A four-wheeled school robot steers by driving its sides at different speeds, so its front wheels must slide sideways easily on an indoor floor while they carry about 7 N each. This ring covers the front wheel's rim, which is 16 mm wide and 64 mm across at its two lips; each lip is 1.2 mm wide and slopes over 1.5 mm into a well 0.8 mm deep. The finished wheel should be about 70 mm across, pupils must be able to change the ring without glue, and 4,000 are needed a year.

Low side grip calls for a hard, slippery compound, yet the ring has to stretch over the rim's lip by hand. A hard thermoplastic elastomer does both, and it can be injection moulded without a curing step.

The inside copies the rim's lips and well but is moulded 2.5% smaller, 62.4 mm across where the lip measures 64. The stretch grips the rim, and the raised band in the well stops the ring from walking off sideways. No glue is needed.

It is as wide as the rim, 16 mm, and moulded 70 mm across; the stretch adds about 1.5 mm. As moulded, it is 3.8 mm thick over the lips and 4.6 mm over the well. The running face is flat, with 2 mm radii at its edges so that they don't catch as the wheel slides. The mould parts round the crown.

CAD program (OpenSCAD, mm):

```openscad
// Front tread.

$fn = 192;

WHEEL_D = 70;
RIM_W = 16;
FRONT_RIM_R = 32;
RIM_WELL = 0.8;
RIM_LIP = 1.2;
RIM_RAMP = 1.5;
TYRE_STRETCH = 0.025;  // the stretch is a share of the rim's size
FRONT_CROWN = 2;

// The rim's outside as [radius, z]: a shallow well between two lips.
function tyre_seat(rim_r, width) =
    let (half = [
        [rim_r, width / 2],
        [rim_r, RIM_W / 2 - RIM_LIP],
        [rim_r - RIM_WELL, RIM_W / 2 - RIM_LIP - RIM_RAMP]
    ])
    concat(half, [for (i = [len(half) - 1 : -1 : 0]) [half[i][0], -half[i][1]]]);

// Points of a quarter circle about c, counterclockwise from angle a.
function quarter(c, r, a, steps = 24) =
    [for (i = [0 : steps]) c + r * [cos(a + 90 * i / steps), sin(a + 90 * i / steps)]];

rim_r = FRONT_RIM_R;
width = RIM_W;
crown = FRONT_CROWN;

module section() {
    polygon(concat(
        tyre_seat(rim_r * (1 - TYRE_STRETCH), width),
        quarter([WHEEL_D / 2 - crown, -width / 2 + crown], crown, -90),
        quarter([WHEEL_D / 2 - crown, width / 2 - crown], crown, 0)
    ));
}

rotate_extrude() section();
```
